Please design the side wall of a hollow bracket that holds up a robot's long horizontal beam. Two equal walls stand 120 mm apart over their outer faces, and strips close the gap between them along the bracket's lower and rear edges.

Take x = 0 at the column's middle and z = 0 on the top of the bracket's foot plate, which spans x = -225 to 225. The bracket's upper plate has its underside at z = 366 and spans x = -1562 to 285. It has three windows of 540 by 90 mm between the walls, which the beam covers once it is bolted on. The wall joins both plates and should hold the upper one out to about x = -1550.

Worst load: 1.6 kN at x = -2075, plus the beam's own 0.5 kN per metre out to x = -2655, and a twist of 1,030 N m about x. The bracket is slung by its outer end during assembly. Yearly need: 600 walls.

The bracket works like a bent cantilever, so its depth follows the moment. At x = -342, where the arm starts to curve into the neck, the load gives 1.6 × 1.73 + 0.5 × 2.31² / 2 = 4.1 kN m. The wall is 212 mm deep there. Two walls of 5 mm carry it at 4.1 × 10⁶ / (2 × 5 × 212² / 6) = 55 MPa, even without help from the strips and the upper plate. With those and the beam, which covers the upper plate's windows, closing the box, the twist adds 1.03 × 10⁶ / (2 × 115 × 212 × 5) = 4 MPa of shear. Toward the tip the depth falls to 132 mm, where the rounding of the lower corner begins, and the end edge is 77 mm high.

Below the inner corner the neck stands on the foot plate over a length of 417 mm. That corner has a radius of 120 mm, which spreads the stress and lets the closing strip be rolled round it. The back edge has a shallow waist.

Each wall is laser-cut from S235 plate, so the curves and holes cost little. Holes of 28 and 50 mm near the tip take slings, and a 12 mm hole airs the neck once the beam covers the upper plate's windows. When the bracket is powder-coated after welding, those windows are still open and vent it.

The model, in CadQuery:

```python
"""Support side."""

import cadquery as cq

FACED = 22
RISER_TOP = 480
BEAM_Z = 880
SUPPORT_WALL = 5
SUPPORT_FLANGE = 12
SUPPORT_FOOT, SUPPORT_TOP = RISER_TOP + FACED, BEAM_Z - SUPPORT_FLANGE
SUPPORT_RISE = SUPPORT_TOP - SUPPORT_FOOT
BELLY = [(-1550, SUPPORT_RISE), (-1550, 238, 55), (-262, 148, 120), (-212, 0)]  # x, height over the foot, radius
BACK = [(205, 0), (178, 185, 300), (262, SUPPORT_RISE)]
SUPPORT_EYES = [(-1490, 270, 28), (-1360, 282, 50), (80, 135, 12)]  # sling holes and vent: x, height, diameter

part = (
    cq.Workplane("XZ")
    .polyline([p[:2] for p in BELLY + BACK])
    .close()
    .extrude(SUPPORT_WALL / 2, both=True)
)

for x, z, radius in [p for p in BELLY + BACK if len(p) == 3]:
    part = part.edges("|Y").edges(cq.selectors.NearestToPointSelector((x, 0, z))).fillet(radius)

for x, z, d in SUPPORT_EYES:
    part = (
        part.copyWorkplane(cq.Workplane("XZ", origin=(0, -SUPPORT_WALL / 2, 0)))
        .pushPoints([(x, z)])
        .hole(d)
    )

result = part
```
